The left side beam of a bench-top gantry robot carries a rail and its carriages. This part covers them.

x is measured from the beam's middle toward the robot's middle, y from the robot's front, z from the bench.

- The beam is 100 wide, with its outer wall up to z 297. Its inner wall, x 47 to 50, is as high at the front, but rises to z 324 from y 259 on. The rail's pad starts at y 234. Another cover takes over at y 684.
- Two posts with M3 threads in their tops stand at x 0, y 243 and 675, z 348.
- Carriages and screw heads below reach z 345.
- A flat arm leaves the carriages toward the middle at z 329 to 341, and sweeps y 261 to 675. The bridge's end plate runs past at x 53.
- A cable chain lies on top, over x -16 to 36. With the carriages at the front, it lies flat down to y 234. Its foot is held by M3 screws at x -13 and 33, y 644.5.
- Operators touch it and wipe it with solvent.
- 100 a year.

Solvent and sliding cables would wear paint off, so this is polished 304, 2 mm thick, laser-cut and folded.

It is a channel 100 wide and 453 long, with a flap that closes the front and small reliefs where three folds meet. Its walls end at z 297.5, half a millimetre above the beam's. The top's underside rests on the posts at 348, 3 mm over the highest screw heads.

The arm needs a slot, so the inner wall is missing from y 258 to the rear. The cut goes in to x 44.5, past the bend, so the top ends there in a plain flat edge instead of half a curve.

Two 3.4 mm holes take the post screws. At the front end of the stroke the chain comes down on the front screw's head, and a button head would stand 1.65 mm proud. So that hole has a 90 degree countersink, 6.7 mm wide, for a countersunk screw that lies flush. The chain's foot screws in from above with little room for a hand below, so its two holes take pressed-in nuts. They must be the hardened kind for stainless sheet, as common ones are too soft to bite into 304. The outside edges are broken by 0.25 mm, brushed by hand where no cutter reaches. So are two inside edges: the top's lower edge along the slot, 425 mm long, where the fingers of a wiping hand curl under, and the inner edge of the cut wall and bend at the slot's front end, which those fingers run into.

The part in build123d (millimetres):

```python
"""Guide cover. x and y as in the brief; z = 0 is its top face, 350 above the bench."""

from build123d import *

UP = (0, 0, 1)
DOWN = (0, 0, -1)
RIGHT = (1, 0, 0)
BACK = (0, 1, 0)
BOTH = (-1, 1)
CLEAR = {3: 3.4, 4: 4.5, 5: 5.5}
SINK_D = 6.7  # 90 degree countersink for an M3 screw
CLINCH = {3: (4.2, 6.3, 1.5), 4: (5.4, 7.9, 2)}  # hole, diameter and height of a clinch nut
EDGE_BREAK = 0.25  # of cut edges that a hand meets: tumbled or milled, and drawn only on pieces that are brushed by hand where no cutter reaches
SHEET = 2
SIDE_X = 300
SIDE_W = 100
SIDE_Z = 297
CHEEK_T = 3
ROOM = SIDE_W / 2 - CHEEK_T  # half the width between two cheeks
COVER_Y = 230
CAP_Y = 683
COVER_Z = 350
SLOT_Y = 258
LEFT_COVER_SCREWS = [(-300, y) for y in (243, 675)]
CHAIN_SCREW = 15.5
CHAIN_PITCH = 46
Y_CHAIN_X = -290
Y_CHAIN_Y = 629
Y_FOOT_SCREWS = [(Y_CHAIN_X + s * CHAIN_PITCH / 2, Y_CHAIN_Y + CHAIN_SCREW) for s in BOTH]


def at(origin, way=UP, x=None):
    """A place whose z points along way."""
    return Location(Plane(origin, x_dir=x or (BACK if way[0] else RIGHT), z_dir=way))


def slab(xs, ys, zs, mode=Mode.ADD):
    with Locations((sum(xs) / 2, sum(ys) / 2, sum(zs) / 2)):
        Box(*(abs(b - a) for a, b in (xs, ys, zs)), mode=mode)


def boss(points, way, d, length, mode=Mode.ADD):
    with Locations(*[at(p, way) for p in points]):
        Cylinder(d / 2, length, align=(Align.CENTER, Align.CENTER, Align.MIN), mode=mode)


def drill(points, way, d, depth):
    boss(points, way, d, depth, Mode.SUBTRACT)


def outline(plane, *corners):
    """A face through corners (u, v) or (u, v, radius)."""
    if sum(a[0] * b[1] - b[0] * a[1] for a, b in zip(corners, corners[1:] + corners[:1])) < 0:
        corners = corners[::-1]
    with BuildSketch(plane) as sketch:
        Polygon(*[c[:2] for c in corners], align=None)
        for u, v, *radius in corners:
            if radius:
                fillet(sketch.vertices().sort_by_distance((u, v, 0))[0], radius[0])
    return sketch.sketch


def hood(length, height, t):
    """A folded channel as wide as a side frame, its back on z = 0, closed at y = 0 by a flap with corner reliefs."""
    w, relief = SIDE_W / 2, 2 * t + 1
    with BuildPart() as part:
        extrude(outline(Plane.XZ, (-w, -height), (-w, 0, 2 * t), (w, 0, 2 * t), (w, -height), (w - t, -height), (w - t, -t, t), (t - w, -t, t), (t - w, -height)), -length)
        slab((-w, w), (0, relief), (-relief, 0), Mode.SUBTRACT)
        extrude(outline(Plane.YZ, (relief, 0), (0, 0, 2 * t), (0, -relief), (t, -relief), (t, -t, t), (relief, -t)), w - relief, both=True)
        slab((t + 0.5 - w, w - t - 0.5), (0, t), (-height, -relief))
    return part.part


brushed = True
side = -1
screws = LEFT_COVER_SCREWS
brushed = brushed

with BuildPart() as cover:
    with Locations((0, COVER_Y, 0)):
        add(hood(CAP_Y - COVER_Y, COVER_Z - SIDE_Z - 0.5, SHEET))
    slab((-side * (ROOM - 2.5), -side * SIDE_W), (SLOT_Y, CAP_Y), (SIDE_Z - COVER_Z, 0), Mode.SUBTRACT)  # the bridge's slot
    drill([(x - side * SIDE_X, y, 0) for x, y in screws], DOWN, CLEAR[3], SHEET)
    with Locations(at((screws[0][0] - side * SIDE_X, screws[0][1], 0), DOWN)):  # the chain comes down on the front screw
        Cone(SINK_D / 2, CLEAR[3] / 2, (SINK_D - CLEAR[3]) / 2, align=(Align.CENTER, Align.CENTER, Align.MIN), mode=Mode.SUBTRACT)
    if side < 0:
        drill([(x + SIDE_X, y, 0) for x, y in Y_FOOT_SCREWS], DOWN, CLINCH[3][0], SHEET)
    if brushed:
        folds = cover.faces().filter_by(GeomType.CYLINDER).group_by(SortBy.RADIUS)[-1].edges().filter_by(GeomType.LINE)
        outside = [face for face in cover.faces() if any(edge in folds for edge in face.edges())]
        # Inside edges that fingers reach: under the top along the slot, and at the slot's front end, where the chamfer runs on round the bend
        reached = [(-side * (ROOM - 2.5), (SLOT_Y + CAP_Y) / 2, -SHEET), (-side * (SIDE_W / 2 - SHEET), SLOT_Y, (SIDE_Z - COVER_Z) / 2)]
        inside = [cover.edges().sort_by_distance(p)[0] for p in reached]
        chamfer([edge for face in outside for edge in face.outer_wire().edges() if edge not in folds] + inside, EDGE_BREAK)

result = cover.part
```
